For a child's radio remote we need 20,000 bottom plates a year. Four walls, each 2.5 mm thick, stand on the plate. From its middle, the side walls' middle planes are at X = ±18.3 mm, with tabs 21 mm long; the end walls' are at Y = ±35.75 mm, with tabs 17.5 mm long. All tabs are 2.2 mm deep, and those of the end walls take a screw with a 5.2 mm flange. The circuit board stands on two M2 standoffs at (0, ±19) mm. The plate may be at most 50 x 90 mm. Children build the case without glue, and the walls should stay put while they do. A thumb may press on the board with 20 N as the remote lies on a table.

The walls must stand by themselves before any screw is in. Their slots are therefore cut 0.1 mm shorter than the tabs, and grip them by the ends. Across the thickness they have 0.15 mm of play, which allows for variation in the sheet.

The plate is laser-cut from 2.5 mm plywood, 0.3 mm thicker than the tabs are deep, so the screw flanges clamp it to the end walls. It measures 44 x 78 mm with rounded corners. That is 2 mm beyond the end walls' outer faces: the screws' flanges reach 38.35 mm from the middle, and the edge lies at 39 mm.

Two 2.4 mm holes take the bolts of the standoffs. On a table, the thumb's force runs through standoffs and bolt heads straight into the table top and hardly bends the wood.

The part in CadQuery (millimetres):

```python
"""Remote base."""

import cadquery as cq

T = 2.5
PLAY = 0.15
CORNER = 2
BOLT_CLEAR = 2.4
REMOTE_L, REMOTE_W = 78, 44
WALL_X, WALL_Y, SIDE_TAB, END_TAB = 18.3, 35.75, 21, 17.5
TAB_GRIP = 0.1  # on the length of the walls' tabs in the base; the lid has play, and comes off for the cells
SCREW_WINDOW_Y = 19
TX_POSTS = [(0, way * SCREW_WINDOW_Y) for way in (1, -1)]


def remote_cover(play):
    return (
        cq.Workplane("XY")
        .box(REMOTE_W, REMOTE_L, T, centered=(True, True, False))
        .edges("|Z")
        .fillet(CORNER)
        .faces(">Z")
        .workplane(origin=(0, 0, T))
        .pushPoints([(-WALL_X, 0), (WALL_X, 0)])
        .rect(T + PLAY, SIDE_TAB + play)
        .cutThruAll()
        .pushPoints([(0, -WALL_Y), (0, WALL_Y)])
        .rect(END_TAB + play, T + PLAY)
        .cutThruAll()
    )


base = (
    remote_cover(-TAB_GRIP)
    .pushPoints(TX_POSTS)  # for the transmitter's standoffs
    .hole(BOLT_CLEAR)
)

result = base
```
